The seat of a medical examination chair needs its padding; 20 a year. It is bonded to a flat plywood board, 12 mm thick and 470 long, 404 wide at the back and 416 at the front, with corners rounded to 49 and 44 mm. Four M6 tee nuts are set in the board from above; their flanges, 19 mm across, stand 1.3 mm proud of it under the padding. A 1 mm vinyl cover is stretched over the padding, drawn down the sides and stapled under the board. A seam with 3 mm piping runs round it, low on the rounded top edge, and joins its top to its sides.

Patients weigh up to 150 kg and sit for half an hour, strapped in, with their legs hanging over the front edge. The finished seat surface may stand no more than 90 mm above the board's underside. The cover must lie smooth, since it is wiped with disinfectant after every patient.

The vinyl decides the shape: it only lies smooth over a surface that bulges everywhere. So the top is crowned. It is highest in the middle, about 8 mm lower where the front and back edges begin to round, and 5 mm lower at the sides. The low front edge also eases the pressure under the thighs.

A crown like that is awkward to cut from slab, so I have it poured in cold-cure foam in a two-part mould, which is affordable at 20 a year. The sides lean in by 2° for release, and the top edge is rounded to 13 mm, so the cover turns over it without a crease. At the corners it needs its seam for that: a single sheet drawn down there would have some 90 mm too much vinyl round each.

The foam is 65 mm thick in the middle. With board and cover that makes 78 mm, inside the 90 allowed. Its foot follows the board's outline, so the vinyl runs straight from foam to board. It stays flat over the tee nuts, whose flanges press 1.3 mm into foam that is at least 58 mm thick there.

CAD program (build123d, mm):

```python
"""Seat foam."""

import functools
import math
from itertools import accumulate
from build123d import *

TUBE = 30
FRAME_FRONT = 370
OUTRIGGER_X, OUTRIGGER_SCREW, FRONT_SCREW = 155, 100, 80
LOW_CROSS_Z = 860
ARM_CROSS_Z = 1005
TOP_CROSS_Z = 1278
LOW_CROSS_SCREW, ARM_CROSS_SCREW, TOP_CROSS_SCREW = 130, 150, 18
VINYL = 1
PLY = 12
PAD_DRAFT = 2
SEAT_X, SEAT_PLAN = 168, [(-236, 203, 50), (236, 209, 45)]
SEAT_H = 78
BACK_Z = 1183
BACK_PLAN = [(-400, 176, 55), (-260, 205, 500), (0, 215, 600), (135, 196, 110), (212, 101, 70), (370, 88, 250), (442, 66, 38)]
CALF_PLAN = [(-145, 140, 14), (145, 140, 14)]
CALF_NUTS = (160, 140)
HEAD_PLAN = [(-35, 0, 120), (-58, 84, 28), (50, 82, 46)]
HEAD_NUTS = (-10, 24)
CLAMP_SCREW_Y = 68
CLAMP_SCREW_Z = (1478, 1510)
SIDES = (-1, 1)


def sin(angle):
    return math.sin(math.radians(angle))


def cos(angle):
    return math.cos(math.radians(angle))


def tan(angle):
    return math.tan(math.radians(angle))


def corners(x, y, z=0):
    return [Pos(a * x, b * y, z) for a in SIDES for b in SIDES]


def grid(size, z=0):
    return corners(size[0] / 2, size[1] / 2, z)


SEAT_NUTS = [Pos(x - SEAT_X, side * y) for x, y in ((OUTRIGGER_X, OUTRIGGER_SCREW), (FRAME_FRONT - TUBE / 2, FRONT_SCREW)) for side in SIDES]
BACK_NUTS = [Pos(z - BACK_Z, side * y) for z, y in ((LOW_CROSS_Z, LOW_CROSS_SCREW), (ARM_CROSS_Z, ARM_CROSS_SCREW), (TOP_CROSS_Z, TOP_CROSS_SCREW)) for side in SIDES]
CLAMP_NUTS = [Pos(z - BACK_Z, side * CLAMP_SCREW_Y) for z in CLAMP_SCREW_Z for side in SIDES]


def figure(*points, plane=Plane.XY):
    """A polygon; a third number rounds that corner."""
    with BuildSketch(plane) as sketch:
        Polygon(*[p[:2] for p in points], align=None)
        for x, y, radius in [p for p in points if len(p) > 2]:
            fillet(sketch.vertices().sort_by_distance((x, y, 0))[0], radius)
    return sketch.sketch


CUSHIONS = {  # plan, height over the plan, radius of the top edge, tee nuts
    "seat": (SEAT_PLAN, lambda x, y: SEAT_H - 10 * (x / 240) ** 2 - 6 * (y / 215) ** 2, 14, SEAT_NUTS),
    "back": (BACK_PLAN, lambda x, y: 38 + 33 * math.exp(-((x + 170) / 430) ** 2) + 34 * y ** 4 / (y ** 4 + 170 ** 4), 14, BACK_NUTS + CLAMP_NUTS),
    "calf": (CALF_PLAN, lambda x, y: 40 - 1 * (x / 145) ** 2 - 1 * (y / 140) ** 2, 7, grid(CALF_NUTS)),
    "head": (HEAD_PLAN, lambda x, y: 49 - 5 * (x / 50) ** 2 + 10 * (y / 84) ** 2, 18, [Pos(x, 0) for x in HEAD_NUTS])}


def outline(plan, inset=0):
    with BuildSketch() as sketch:
        add(figure(*[(x, -y, r) for x, y, r in plan if y], *plan[::-1]))
        if inset:
            offset(amount=-inset)
    return sketch.face()


@functools.cache
def pad_spots(name):
    """Points round a cushion's plan, each with the way inward, and the run from the first to each, and at last all the way round."""
    edges = outline(CUSHIONS[name][0]).outer_wire().order_edges()
    spots = [(e @ (k / n), e % (k / n)) for e in edges for n in [max(round(e.length / 30), 4 if e.geom_type == GeomType.CIRCLE else 1)] for k in range(n)]
    if name == "head":  # its skin closes in the hollow for the neck
        first = min(range(len(spots)), key=lambda k: abs(spots[k][0].Y) + spots[k][0].X)
        spots = spots[first:] + spots[:first]
    way = math.copysign(1, sum(p.cross(t).Z for p, t in spots))
    return [(p, Vector(-t.Y, t.X) * way) for p, t in spots], [0, *accumulate((a[0] - b[0]).length for a, b in zip(spots, spots[1:] + spots[:1]))]


def pad_curve(name, points):
    return Wire([Edge.make_spline(points, periodic=True, parameters=pad_spots(name)[1])])


def pad_rim(name, inset, turn):
    """Points of a cushion's rounded edge, so many degrees above its side."""
    _, height, edge, _ = CUSHIONS[name]
    flat = [p + n * (tan(PAD_DRAFT) * (height(p.X, p.Y) - edge - PLY) + edge - (edge - inset) * cos(turn)) for p, n in pad_spots(name)[0]]
    return [Vector(p.X, p.Y, height(p.X, p.Y) - edge + (edge - inset) * sin(turn)) for p in flat]


def pad_skin(name, inset, floor):
    """A cushion's foot line, and its side, edge and crown, inset from the cover's face."""
    height = CUSHIONS[name][1]
    foot = pad_curve(name, [p + n * (inset + tan(PAD_DRAFT) * (floor - PLY)) + Vector(0, 0, floor) for p, n in pad_spots(name)[0]])
    rims = [pad_curve(name, pad_rim(name, inset, 22.5 * k)) for k in range(5)]
    top = pad_rim(name, inset, 90)
    crown = [pad_curve(name, [Vector(p.X * s, p.Y * s, height(p.X * s, p.Y * s) - inset) for p in top]) for s in (1, 0.88, 0.76, 0.64, 0.52, 0.4, 0.28, 0.16)]
    slope = height(0.5, 0) - height(-0.5, 0)
    crown.append(pad_curve(name, [Vector(p.X * 0.04, p.Y * 0.04, height(0, 0) + slope * p.X * 0.04 - inset) for p in top]))
    return foot, [*Shell.make_loft([foot, rims[0]], ruled=True).faces(), *Shell.make_loft(rims).faces(), *Shell.make_loft(crown).faces(), Face(crown[-1])]


def pad(name, inset, floor):
    foot, faces = pad_skin(name, inset, floor)
    return Solid(Shell([Face(foot), *faces]))


name = "seat"

shape = pad(name, VINYL, PLY)
with BuildPart() as foam:
    add(shape)

result = foam.part
```
